- Speed key on the left of a radio's face, pressed by a thumb anywhere on its top.
- x = 0 is the radio's centre line, y runs up the face, and z = 0 is the top of the switch's button.
- Opening in the face: corners (-1.4, 28.8), (-20.5, 28.8), (-10.9, 35.8), (-1.4, 35.8), each rounded by 1 mm, then the whole enlarged by 0.2 all round. The face runs from z = 1.3 to 3.3.
- Switch at (-9.5, 32): button 3.5 across, 3.5 N, 0.25 travel.
- Neighbours behind the face: another key begins at x = 0.5, and a 4.5 mm boss stands at (-16, 24.4).
- Fitted from behind; must stay captive.
- 10,000 a year.

The opening fixes the wedge outline, so the key fills it with 0.2 mm of play and rounded corners. Its top stands 1 mm above the face, with edges rounded by 0.5 mm.

A flange keeps it captive. It reaches 0.9 mm beyond the outline, which leaves 1 mm to the next key and also clears the boss. At 1 mm thick it stops 0.3 mm below the face, so the switch is free at rest.

ABS, injection moulded, with 1.1 mm side walls and a 1.3 mm roof to avoid a thick section. A rib 0.8 mm wide crosses the hollow at x = -9.5 and presses the switch. That line lies within 1 mm of the outline's centre of area, so a press near either end tips the key as little as one switch allows.

Two spots could still turn out thick, and both would show as sink marks. A rib 1.4 mm wide would be thicker than the roof above it; this one is 0.8 mm at the roof, about 60% of it, and 0.75 mm at the switch. At the pointed end, 1.1 mm walls and a hollow with a corner radius of 0.7 mm would leave 2.9 mm of plastic. The hollow's corners therefore have a radius of 0.2 mm, which alone would leave 1.8 mm, and the one at the point lies 0.5 mm farther out, which leaves 1.3 mm, as in the roof, and 0.95 mm in the walls beside it. The hollow and the rib have 0.5° of draft a side, because straight walls 3 mm deep would drag on the mould's core.

The model, in CadQuery:

```python
"""Left key."""

import cadquery as cq

FRONT = (14, 11.5, 7.5, 4, 8, 3.5, 45, ((28.9, 106), (13.3, 77), (13.3, 38), (69.1, -3)))
FIELD_Z = FRONT[1]
RADIO_BOARD_T = 1.6
RADIO_BOARD_Z = 1.6
RADIO_BOARD_TOP = RADIO_BOARD_Z + RADIO_BOARD_T
KEY_FLANGE = 1
KEY_WALL = 1.1
WEDGE = ((1.4, 28.8), (20.5, 28.8), (10.9, 35.8), (1.4, 35.8))
WEDGE_HOLLOW = (WEDGE[0], (21.1, 28.6), *WEDGE[2:])  # its point lies farther out, so that the wall there is no thicker than the roof
WEDGE_SWITCH = (9.5, 32)
HOLLOW_DRAFT = 0.026  # 0.5° a side over the hollow's depth of 3
TACT_H = 5
KEY_Z = RADIO_BOARD_TOP + TACT_H


def wedge(points, grow, radius, z=0):
    """The outline grown by grow, its corners rounded to radius."""
    return (
        cq.Workplane("XY", origin=(0, 0, z))
        .polyline(points)
        .close()
        .offset2D(grow - radius)
        .offset2D(radius)
    )


KEY_H = FIELD_Z + 1 - KEY_Z


def wedge_key():
    middle, depth, foot = WEDGE_SWITCH[0], KEY_H - 1.3, 0.4 - HOLLOW_DRAFT
    sections = [
        wedge(WEDGE_HOLLOW, -KEY_WALL - draft, 0.2, z).val()
        for z, draft in ((0, 0), (depth, HOLLOW_DRAFT))
    ]
    # the rib that presses the switch, 0.8 wide at the roof
    rib = (
        cq.Workplane("XZ", origin=(0, WEDGE_SWITCH[1], 0))
        .polyline([(middle - foot, 0), (middle + foot, 0), (middle + 0.4, depth), (middle - 0.4, depth)])
        .close()
        .extrude(5, both=True)
    )
    hollow = cq.Workplane(obj=cq.Solid.makeLoft(sections, True)).cut(rib)
    return (
        wedge(WEDGE, 0, 1)
        .extrude(KEY_H, taper=1)
        .faces(">Z")
        .edges()
        .fillet(0.5)
        .union(wedge(WEDGE, 0.9, 1.9).extrude(KEY_FLANGE))
        .cut(hollow)
    )


result = wedge_key().mirror("YZ")
```
